This plate is the backbone of a small two-wheel balancing robot and takes the knock on its front or rear edge each time the robot falls over. From the plate's centre, with x along the axle: two motor brackets hang beneath on M3 screws at x = ±39.5 and ±63.5, y = ±15 mm, and must stay square to the axle; M3 posts stand on top at 140 x 70 and 90 x 70 mm. Two cables, with plugs of 17.2 x 7.6 x 5.5 mm, come up near x = -58, y = ±24 mm. The tyres' inner sides are at x = ±78 mm, the robot may be 100 mm deep, and each wheel pushes up with 7.4 N at x = ±91 mm. Users must see which way is ahead (-y); 2,000 are needed a year for dry indoor use.

Because the plate's edge meets the floor in a fall, I want a metal that dents and does not crack: aluminium 5052-H32, 3 mm thick. The part is flat, so it is laser-cut without a tool, deburred and anodised blue.

At 150 mm long it leaves 3 mm to each tyre; 80 mm of width puts 5 mm between the corner post centres and the edge. The bracket holes are 3.2 mm, close on M3, so that a bracket can shift only 0.1 mm and hardly turn. The post holes are 3.4 mm.

A plug passes end first, 7.6 x 5.5 mm, through a slot of 18.5 x 6 mm. There are four slots, one near each corner. An arrow cut through the plate shows ahead and cannot wear off. It leaves 61.5 mm of width at the middle, where 7.4 N x 91 mm gives about 7 MPa. Of the ten further 4 mm holes, only the two at x = ±20 mm, y = 0 are spare fixing points; the motor brackets cover the other eight from below.

The model, in build123d:

```python
"""Base plate."""

from build123d import *

PLATE_L = 150
PLATE_W = 80
PLATE_T = 3
PLATE_CORNER = 4
POST_PITCH, BOARD_PITCH, BRACKET_PITCH = (140, 70), (90, 70), (24, 30)
BRACKET_HOLES_X, SPARE_HOLES_X, SPARE_PITCH, HOLDER_SCREW_PITCH = 51.5, 62.25, (14.5, 15.5), 40
SCREW_HOLE, CUT_HOLE, WIDE_HOLE = 3.2, 3.4, 4  # for M3: close, usual and wide
MARK_AT = (9, -35)
MARK_HOLE, MARK_PITCH = 2.9, 4.6  # two small holes near the front edge: diameter and spacing
SLOT_AT = (58.3, 24)
PLATE_SLOT = (18.5, 6)
ARROW = [(0, -12.5), (1.5, -12.5), (1.5, -25.8), (4.6, -22.2), (6.3, -23.7), (0, -31)]
PITCH = 2.54
CUT = Mode.SUBTRACT


def corners(pitch, x=0, y=0):
    return [(x + i * pitch[0] / 2, y + j * pitch[1] / 2) for i in (-1, 1) for j in (-1, 1)]


def row(count, pitch=PITCH):
    return [(k - (count - 1) / 2) * pitch for k in range(count)]


BRACKET_SCREWS = [p for s in (-1, 1) for p in corners(BRACKET_PITCH, s * BRACKET_HOLES_X)]
HOLDER_SCREWS = [(x, 0) for x in row(2, HOLDER_SCREW_PITCH)]


def hole_pattern(post_hole, bracket_hole):
    """The plate's round holes, with the given diameters at the corner posts and the brackets."""
    with BuildSketch() as holes:
        with Locations(*corners(POST_PITCH)):
            Circle(post_hole / 2)
        with Locations(*corners(BOARD_PITCH)):
            Circle(CUT_HOLE / 2)
        with Locations(*BRACKET_SCREWS):
            Circle(bracket_hole / 2)
        with Locations(*HOLDER_SCREWS, *corners(SPARE_PITCH, SPARE_HOLES_X), *corners(SPARE_PITCH, -SPARE_HOLES_X)):
            Circle(WIDE_HOLE / 2)
        with Locations(MARK_AT), GridLocations(MARK_PITCH, 0, 2, 1):
            Circle(MARK_HOLE / 2)
    return holes.sketch


with BuildPart() as plate:
    with BuildSketch():
        RectangleRounded(PLATE_L, PLATE_W, PLATE_CORNER)
        with GridLocations(2 * SLOT_AT[0], 2 * SLOT_AT[1], 2, 2):
            RectangleRounded(*PLATE_SLOT, 2, mode=CUT)
        Polygon(*[(-x, y) for x, y in ARROW[1:-1]], *ARROW[:0:-1], align=None, mode=CUT)
    extrude(amount=PLATE_T)
    extrude(hole_pattern(CUT_HOLE, SCREW_HOLE), amount=PLATE_T, mode=CUT)  # the close holes set each bracket within 0.1 and 0.3 degrees

result = plate.part
```
